Two thin ABS shells form a serving robot's chest and back. At shoulder level one part must tie both to the steel frame. Datum: the robot's axis at the part's mid-height, y rearward.

- Frame: a plate 64 mm wide with its front face at y = 10, and a 40 mm mast behind it. One M5 screw comes through both from the rear, on the axis.
- Leads climb beside the mast, 28 mm from the axis.
- Chest: its inside is about 110 mm ahead and slopes. It is never removed, and no screws may show.
- Back: its inside is flat at y = 100, and M5 screws come through it at x = ±48. It is removed for service.
- Room in height: the plate's wings, 90 mm across, lie 10 mm below, a shoulder bar 13 mm below and a bolt head 19 mm above.
- Load: a 100 N push or pull on the chest.
- 300 a year.

The chest is glued for good and the back is unscrewed often, so this part has a bonding face in front and threads behind. I rout it from 16 mm ABS, which bonds to the shell and leaves 2 mm between the legs and the plate's wings, and 5 mm over the shoulder bar.

The nose is 112 mm wide and follows the chest's slope with a 0.2 mm gap for adhesive. Over 112 × 16 mm, a pull of 100 N is only 0.06 N/mm². A window of 80 × 44 mm behind it saves weight.

Two legs, 16 mm wide, reach back past the mast. They stand 80 mm apart, clear of the plate and the leads, and end 1 mm short of the back's inside.

ABS threads would wear with repeated service, so the three screws go into headed brass inserts. The 1 mm head fills the gap at each leg. A shallow recess takes the head at the mast. The steel and the back therefore bear on brass, which does not creep under the screws.

The model, in CadQuery:

```python
"""Chest yoke. Here z counts from the floor: the brief's datum lies at z = 1158."""

import math
import cadquery as cq

SIDES = (1, -1)
FRONT = -1
WALL, DRAFT, TAIL = 3, 3, 12  # a forming tool runs on past the parting by its tail
TORSO = ((928, -66, 66, -5, 5, 2.5), (930, -78, 78, -36, 36, 2.5), (933, -90, 90, -66, 68, 2.5), (942, -99, 99, -78, 82, 2.5),
         (967, -111, 111, -89, 87, 2.5), (1005, -127, 127, -112, 91, 2.5), (1055, -141, 141, -141, 96, 2.6),
         (1095, -149, 149, -149, 98, 2.7), (1135, -156, 156, -133, 97, 2.6), (1175, -164, 164, -97, 88, 2.4),
         (1196, -162, 162, -76, 76, 2.3), (1206, -141, 141, -67, 68, 2.2), (1214, -100, 100, -60, 61, 2.1),
         (1224, -62, 62, -53, 54, 2), (1243, -50, 50, -49, 49, 2), (1280, -48, 48, -48, 48, 2))
LAND_Y = 103
BUTTON_Z = 985
MAST = 40
MAST_Y = 35
ARM_TUBE = 20
ARM_REACH = 325
YOKE, YOKE_LEG, YOKE_X, YOKE_BOND, YOKE_HOLE = 16, 16, 48, 0.2, 12
YOKES = {"waist": (BUTTON_Z, MAST_Y - MAST / 2), "chest": (1158, ARM_TUBE / 2)}  # height, and y of the seat
INSERT_D = 6
INSERT_HEAD = 1


def mirrored(points):
    """A closed outline from its +x half."""
    return [*points, *((-x, y) for x, y in reversed(points))]


def even(rows, count):
    """Rows at even steps, on curves that pass through the given ones and never overshoot them."""
    steps = [math.hypot(b[0] - a[0], max(abs(v - u) for u, v in zip(a[1:5], b[1:5]))) for a, b in zip(rows, rows[1:])]
    rates = [[(v - u) / h for u, v in zip(a, b)] for a, b, h in zip(rows, rows[1:], steps)]
    slopes = [rates[0], *([2 * p * q / (p + q) if p * q > 0 else 0 for p, q in zip(a, b)] for a, b in zip(rates, rates[1:])), rates[-1]]
    out = []
    for i in range(count):
        s, k = i * sum(steps) / (count - 1), 0
        while k < len(steps) - 1 and s > steps[k]:
            s, k = s - steps[k], k + 1
        t, h = s / steps[k], steps[k]
        out.append([(1 + 2 * t) * (1 - t) ** 2 * a + t * (1 - t) ** 2 * h * p + t * t * (3 - 2 * t) * b + t * t * (t - 1) * h * q
                    for a, b, p, q in zip(rows[k], rows[k + 1], slopes[k], slopes[k + 1])])
    return out


def arch(row, side, spans=24):
    """Points at even steps round the front or back half of a row's section, leaning in from the parting by the draft."""
    z, x0, x1, front, back, n = row
    half, depth = (x1 - x0) / 2, front if side == FRONT else back
    lean, fine = math.tan(math.radians(DRAFT)) * abs(depth), []
    for k in range(401):
        c, rise = math.cos(k * math.pi / 400), math.sin(k * math.pi / 400) ** (2 / n) if 0 < k < 400 else 0
        fine.append(cq.Vector(x0 + half + (half - lean * rise) * math.copysign(abs(c) ** (2 / n), c), depth * rise, z))
    run = [0]
    for a, b in zip(fine, fine[1:]):
        run.append(run[-1] + (b - a).Length)
    points, i = [fine[0]], 0
    for k in range(1, spans):
        s = run[-1] * k / spans
        while run[i + 1] <= s:
            i += 1
        points.append(fine[i] + (fine[i + 1] - fine[i]) * ((s - run[i]) / (run[i + 1] - run[i])))
    return [*points, fine[-1]]


def half_body(rows, side, inset, count, tail):
    """The front or back half of a lofted body, inset under its skin and run on past the parting y = 0 by tail."""
    net, lean, sections = [arch(row, side) for row in even(rows, count)], math.tan(math.radians(DRAFT)), []
    for i, points in enumerate(net):
        ways = [cq.Vector(-lean, side, 0), *(b - a for a, b in zip(points, points[2:])), cq.Vector(-lean, -side, 0)]
        ways = [way.normalized() for way in ways]
        rises = [b - a for a, b in zip(net[max(i - 1, 0)], net[min(i + 1, count - 1)])]
        moved = [p - way.cross(rise).normalized() * (inset * side) for p, way, rise in zip(points, ways, rises)]
        if i in (0, count - 1):
            moved = [cq.Vector(p.x, p.y, sum(q.z for q in moved) / len(moved)) for p in moved]
        step = (points[1] - points[0]).Length
        curve = cq.Edge.makeSpline(moved, tangents=[ways[0] * step, ways[-1] * step],
                                   parameters=list(range(len(moved))), scale=False)
        feet = [moved[k] + ways[k] * ((-side * tail - moved[k].y) / ways[k].y) for k in (-1, 0)]
        sections.append(cq.Wire.assembleEdges([curve, cq.Edge.makeLine(moved[-1], feet[0]), cq.Edge.makeLine(*feet),
                                               cq.Edge.makeLine(feet[1], moved[0])]))
    return cq.Solid.makeLoft(sections)


def chest_room():
    return half_body(TORSO, FRONT, WALL + YOKE_BOND, 56, TAIL + WALL + YOKE_BOND)


def yoke_inserts(z, seat):
    """The mouths of the inserts' holes; mast and back bear on the inserts' heads."""
    return [(x, y - INSERT_HEAD, z) for x, y in ((0, seat), *((s * YOKE_X, LAND_Y - WALL) for s in SIDES))]


def yoke(z, seat):
    """Screwed to the mast, which it reaches past to take the screws of the back; the chest is bonded on its nose."""
    half, end = YOKE_X + YOKE_LEG / 2, LAND_Y - WALL - INSERT_HEAD
    base = cq.Workplane("XY", origin=(0, 0, z - YOKE / 2))

    window = base.center(0, -32).rect(2 * (half - YOKE_LEG), 44).extrude(YOKE).edges("|Z").fillet(10)
    nose = (
        base.polyline(mirrored([(half, -ARM_REACH), (half, 0)])).close().extrude(YOKE)
        .cut(window)
        .intersect(cq.Workplane(obj=chest_room()))
    )

    slot = base.center(0, seat - INSERT_HEAD + 6).slot2D(23, 12).extrude(YOKE)
    legs = (
        base.polyline(mirrored([(half, 0), (half, end), (half - YOKE_LEG, end), (half - YOKE_LEG, seat)])).close().extrude(YOKE)
        .edges("|Z").edges(">>Y[1]").fillet(6)
        .cut(slot)
    )

    part = nose.union(legs)
    for point in yoke_inserts(z, seat):
        part = part.cut(cq.Workplane("XZ", origin=point).circle(INSERT_D / 2).extrude(YOKE_HOLE))
    return part


result = yoke(*YOKES["chest"])
```
